Steering on this truck works through a large gear, turned by a servo's pinion and read by an encoder's pinion. One part has to hold servo and encoder above the gear. Origin: the steering axis.

- Gear: module 3, 90 teeth; both pinions have 18. Hold the centres to 0.15.
- Servo at (162, 0): pilot 50, four M6 on a 70 circle at 45°. Peak steering torque at the gear is 450 Nm.
- Encoder at (108.4, −120.4): pilot 36, three M4 on a 48 circle, the first on the x axis.
- Three posts at (172, 75), (238, −20) and (178, −135) end in one plane, 16 above the gear's teeth, which are 25 wide. Each has a spigot of 15.96, 5 long, and an M8 screw through it, with a washer 21 across and 4 thick under the head.
- At the plate's height, the traction motor turns inside a radius of 105.
- Dry, indoors; 300 a year.

At peak the pinion pushes sideways with 450 Nm / 135 mm = 3.3 kN, and the teeth's 20° slope adds 1.2 kN that tries to spread the gears. A flat plate on three posts takes both mainly in its own plane, where it is stiffest. But the teeth meet 33 below its middle, so the two, 3.5 kN together, also bend it with 118 Nm. If the 87 mm of steel left on both sides of the servo's bore carried all of that, it would see 90 MPa, a quarter of its yield strength. The plate is 9.53 mm S355, which also holds the 5 mm pilots and spigots with room to spare.

Laser cutting gives the outline and the servo's screw holes but can't hold the gear centres. So the two pilot bores and three post seats are cut undersize and then bored to 50.04, 36.04 and 16. The encoder's three 4.5 holes are less than half as wide as the plate is thick, too small to laser cleanly, and are drilled in the same set-up. The fits leave 0.04 at each, well inside the 0.15. Zinc plating keeps rust off, with the bores masked so that they stay to size.

The outline wraps the five bores and is hollowed on the side toward the steering axis. It stays 114 from that axis, 9 clear of the turning motor.

The model, in FreeCAD:

```python
"""Servo plate. The steering axis stands at x = 0, y = -420; z runs up from the posts' ends."""

import math
import FreeCAD as App
import Part
from FreeCAD import Vector

PLATE_10 = 9.53
CLEAR = {3: 3.4, 4: 4.5, 5: 5.5, 6: 6.6, 8: 9, 10: 11, 12: 13.5}  # ISO 273 medium
STEER_Y = -420
POST_SEAT = 16
MODULE = 3
GEAR_TEETH = 90
PINION_TEETH = 18
MESH = MODULE * (GEAR_TEETH + PINION_TEETH) / 2
ENCODER_ANGLE = -48
SERVO_AT = (MESH, STEER_Y)
ENCODER_AT = (MESH * math.cos(math.radians(ENCODER_ANGLE)), STEER_Y + MESH * math.sin(math.radians(ENCODER_ANGLE)))
SERVO_POSTS = [(172, -345), (238, -440), (178, -555)]
SERVO_PCD = 70
SERVO_PILOT = 50
ENCODER_PCD = 48
ENCODER_PILOT = 36
SERVO_BORES = [(SERVO_PILOT + 0.04, [SERVO_AT]), (ENCODER_PILOT + 0.04, [ENCODER_AT]), (POST_SEAT, SERVO_POSTS)]


def outline(points):
    """A closed face; a point's third number is its corner radius."""
    arcs = []
    for before, point, after in zip(points[-1:] + points[:-1], points, points[1:] + points[:1]):
        corner = Vector(point[0], point[1], 0)
        radius = point[2]
        back = (Vector(before[0], before[1], 0) - corner).normalize()
        ahead = (Vector(after[0], after[1], 0) - corner).normalize()
        inward = (back + ahead).normalize()
        half = back.getAngle(ahead) / 2
        setback = radius / math.tan(half)
        middle = corner + inward * (radius / math.sin(half) - radius)
        arcs.append((corner + back * setback, middle, corner + ahead * setback))
    edges = []
    for arc, following in zip(arcs, arcs[1:] + arcs[:1]):
        edges.append(Part.Arc(*arc).toShape())
        edges.append(Part.LineSegment(arc[2], following[0]).toShape())
    return Part.Face(Part.Wire(edges))


def ring_of(diameter, count, start=0, centre=(0, 0)):
    turns = [math.radians(start + 360 * k / count) for k in range(count)]
    return [(centre[0] + diameter / 2 * math.cos(a), centre[1] + diameter / 2 * math.sin(a)) for a in turns]


def holes(diameter, points):
    return [Part.makeCylinder(diameter / 2, PLATE_10 + 2, Vector(x, y, -1)) for x, y in points]


stock = 0

plate = outline([(148, -326, 8), (192, -326, 8), (260, -434, 8), (198, -575, 8), (72, -578, 8), (66, -518, 8), (112, -470, 20), (116, -385, 20)]).extrude(Vector(0, 0, PLATE_10))
for diameter, centres in SERVO_BORES:
    plate = plate.cut(holes(diameter - stock, centres))
plate = plate.cut(holes(CLEAR[6], ring_of(SERVO_PCD, 4, 45, SERVO_AT)))
plate = plate.cut(holes(CLEAR[4], ring_of(ENCODER_PCD, 3, 0, ENCODER_AT)))

result = plate
Part.show(result)
```
